- Rear link of a child's prosthetic knee; it joins the thigh part to the shin part. 1,000 a year.
- Datum: upper pivot axis, at mid-width.
- Upper pivot: two 9 mm trunnions on a fork 19 mm wide, reaching 13.9 mm from the middle. They run in flanged bushes, 10 mm outside, with flanges 0.5 mm thick against the fork. Countersunk screw heads, 9.3 mm across, end 15 mm from the middle; a ring 10.4 mm across and 0.9 mm deep closes the gap round each.
- Lower pivot: 73.5 mm below and 1.5 mm ahead. A 7 mm axle spans two ears, 21.5 mm apart inside. Its bushes are 8 mm outside and 4.5 mm long, with 0.5 mm flanges against the ears. Between them a spacer, 9 mm outside and 12.3 mm long, sits on the axle.
- At full bend the link passes between walls 31 mm apart.
- A damper 24 mm wide stands ahead of the link. As the knee bends, its body swings about 11 mm into the link, and its rod passes between the upper arms.
- Worst load: 1,460 N pull between the pivots.
- Rain, sweat and dirt; low mass matters.

The link has to pull 1,460 N and weigh little, so I mill it from 7075-T6 and anodise it. It is 30 mm wide, which leaves 0.5 mm to each wall at full bend.

The upper fork opens to 20.1 mm: the 19 mm neighbour, two flanges and 0.05 mm of play on each side. Below, the link narrows to 20.4 mm to fit between the ears in the same way. The bush holes are 10 and 8 mm, and the upper ones are counterbored for the rings.

Between the pivots the body is 15 mm deep and bowed 5.2 mm rearward. A channel, 26 mm wide at most, gives the damper 1 mm on each side and leaves a 2.8 mm web, and three oval windows lighten it further. At the upper window the side walls are about 2 mm thick. Taken alone, they see about 80 MPa from pull and bow together, far below the alloy's yield. The edges are chamfered 0.8 mm.

CAD program (CadQuery, mm):

```python
"""Rear link. B is its upper pivot and C its lower one; A and D are the pivots of the front link, a neighbour.

The origin is on A, 22 mm ahead of the upper pivot and 11 mm above it: x rearward, y across from mid-width, z up.
"""

from math import asin, atan2, cos, dist, hypot, sin, sqrt
import cadquery as cq

B, C = (22, -11), (20.5, -84.5)
EDGE = 0.8  # chamfer round the side faces
LEAD_IN = 0.3
INSIDE_R = 3.1  # inside corners of the lower fork's gap
AXLE_D = 7
SIDE_PLAY = 0.05
RING_D = 10.4
RING_H = 0.9
RING_LEAD = 0.15
TRUNNION_D = 9
BUSH_WALL = 0.5
BUSH_FLANGE_D = 12
BUSH_GAP = BUSH_WALL + SIDE_PLAY
FORK_HALF = 9.5
REAR_R, REAR_BOW, REAR_HALF = 7.5, 5.2, 15
REAR_FOOT_HALF, WAIST_Z, WAIST_R = 10.2, (-55, -72), 14
REAR_IN, REAR_GAP_HALF, REAR_GAP_Z, REAR_GAP_R = FORK_HALF + BUSH_GAP, 11.3, -31.8, 8
REAR_FOOT_IN, REAR_FOOT_Z = 6.2, -77
REAR_WEB, REAR_FILLET = 2.8, 5.3
REAR_CHANNEL = [(-19, 9.6), (-29, 11.6), (-40, 13), (-51, 13), (-62, 11), (-72, 8), (-81, 5.8)]  # z, half width
REAR_WINDOWS = [(-41.6, 10.2, 5.7, 3.6), (-56.4, 8.7, 5.2, 3.2), (-69.5, 7.2, 4.2, 2.8)]  # z, half width, half height, end radius
BOW_R = dist(B, C) ** 2 / 8 / REAR_BOW + REAR_BOW / 2
BOW_WAY = ((B[1] - C[1]) / dist(B, C), (C[0] - B[0]) / dist(B, C))
BOW_MIDDLE = tuple((b + c) / 2 + REAR_BOW * w for b, c, w in zip(B, C, BOW_WAY))
BOW_CENTRE = tuple(m - BOW_R * w for m, w in zip(BOW_MIDDLE, BOW_WAY))
B_BUSH_D, C_BUSH_D = TRUNNION_D + 2 * BUSH_WALL, AXLE_D + 2 * BUSH_WALL


def belt(workplane, *circles):
    """A wire of tangents and arcs, anticlockwise round circles (x, y, r). r < 0: hollow; no r: a corner.

    The first one is a corner.
    """
    circles = [(*c, 0)[:3] for c in circles]
    spans = []
    for (x0, y0, r0), (x1, y1, r1) in zip(circles, circles[1:] + circles[:1]):
        way = atan2(y1 - y0, x1 - x0) - asin((r1 - r0) / hypot(x1 - x0, y1 - y0))
        out = cq.Vector(sin(way), -cos(way))
        spans.append((cq.Vector(x0, y0) + out * r0, cq.Vector(x1, y1) + out * r1))
    outline = workplane.moveTo(spans[0][0].x, spans[0][0].y)
    for (_, end), (after, _) in zip(spans, spans[1:] + spans[:1]):
        outline = outline.lineTo(end.x, end.y)
        if (after - end).Length > 1e-6:
            outline = outline.tangentArcPoint(after, relative=False)
    return outline.close()


def turned(pivot, *points):
    """A profile (r, y) turned about a pivot's axis."""
    return (
        cq.Workplane("XY", origin=(pivot[0], 0, pivot[1]))
        .polyline(points)
        .close()
        .revolve(360, (0, 0), (0, 1))
    )


def cross_bore(pivot, d, mouth=None, lead=LEAD_IN):
    """A hole through the whole width, with a lead-in at y = +-mouth."""
    r = d / 2
    wall = [(r + lead, mouth), (r, mouth - lead)] if mouth else [(r, 30)]
    half = [(0, wall[0][1]), *wall]
    return turned(pivot, *half, *[(u, -v) for u, v in half[::-1]])


def ring_seat(pivot, y):
    """Counterbore for a seat ring, from the ring's outer face."""
    r = RING_D / 2
    return turned(pivot, (0, y + 1), (r + RING_LEAD + 1, y + 1), (r, y - RING_LEAD), (r, y - RING_H), (0, y - RING_H))


def channel_section(z, half):
    """Section of the rear link's channel."""
    floor = BOW_CENTRE[0] + sqrt((BOW_R + REAR_R - REAR_WEB) ** 2 - (z - BOW_CENTRE[1]) ** 2)
    x, y = floor - REAR_FILLET, half - REAR_FILLET
    section = cq.Workplane("XY", origin=(0, 0, z))
    return belt(section, (5, -half), (x, -y, REAR_FILLET), (x, y, REAR_FILLET), (5, half)).val()


def rear_link_channel():
    return cq.Workplane(obj=cq.Solid.makeLoft([channel_section(*row) for row in REAR_CHANNEL]))


def oval(workplane, half_x, half_y, r):
    """Four tangent arcs, with radius r at both ends."""
    big = ((half_x - r) ** 2 + half_y**2 - r**2) / (2 * (half_y - r))
    x, y = (half_x - r) * big / (big - r), (big - half_y) * r / (big - r)
    return (
        workplane.moveTo(x, -y)
        .threePointArc((half_x, 0), (x, y))
        .threePointArc((0, half_y), (-x, y))
        .threePointArc((-half_x, 0), (-x, -y))
        .threePointArc((0, -half_y), (x, -y))
        .close()
    )


def rear_link_profile():
    return cq.Workplane("XZ").moveTo(*B).threePointArc(BOW_MIDDLE, C).offset2D(REAR_R)


def rear_link_openings():
    """The forks at both ends and the windows between them, seen from the front (y, z)."""
    y, z = REAR_FOOT_IN - INSIDE_R, REAR_FOOT_Z - INSIDE_R
    gap_y, gap_z, neck = REAR_GAP_HALF - REAR_GAP_R, REAR_GAP_Z + REAR_GAP_R, B[1] - BUSH_FLANGE_D / 2
    return [
        belt(cq.Workplane("YZ"), (REAR_IN, 5), (-REAR_IN, 5), (-REAR_IN - 4, neck, -4), (-gap_y, gap_z, REAR_GAP_R),
             (gap_y, gap_z, REAR_GAP_R), (REAR_IN + 4, neck, -4)).extrude(40),
        belt(cq.Workplane("YZ"), (-REAR_FOOT_IN, -100), (REAR_FOOT_IN, -100), (y, z, INSIDE_R), (-y, z, INSIDE_R)).extrude(40),
        *[oval(cq.Workplane("YZ", origin=(0, 0, height)), *sizes).extrude(40) for height, *sizes in REAR_WINDOWS],
    ]


def make_rear_link():
    waist = belt(
        cq.Workplane("YZ"),
        (REAR_FOOT_HALF, -100), (25, -100), (25, WAIST_Z[0] + 3), (REAR_HALF + 0.1, WAIST_Z[0] + 3),
        (REAR_HALF + 0.1 - WAIST_R, WAIST_Z[0], -WAIST_R), (REAR_FOOT_HALF + WAIST_R, WAIST_Z[1], WAIST_R),
    ).extrude(40)
    link = (
        rear_link_profile()
        .extrude(REAR_HALF, both=True)
        .cut(waist)
        .cut(waist.mirror("XZ"))
        .edges("not %LINE")
        .chamfer(EDGE)
        .cut(rear_link_channel())
    )
    for opening in rear_link_openings():
        link = link.cut(opening)
    seat = ring_seat(B, REAR_HALF)
    return (
        link.cut(cross_bore(B, B_BUSH_D))
        .cut(cross_bore(C, C_BUSH_D, REAR_FOOT_HALF))
        .cut(seat)
        .cut(seat.mirror("XZ"))
    )


result = make_rear_link()
```
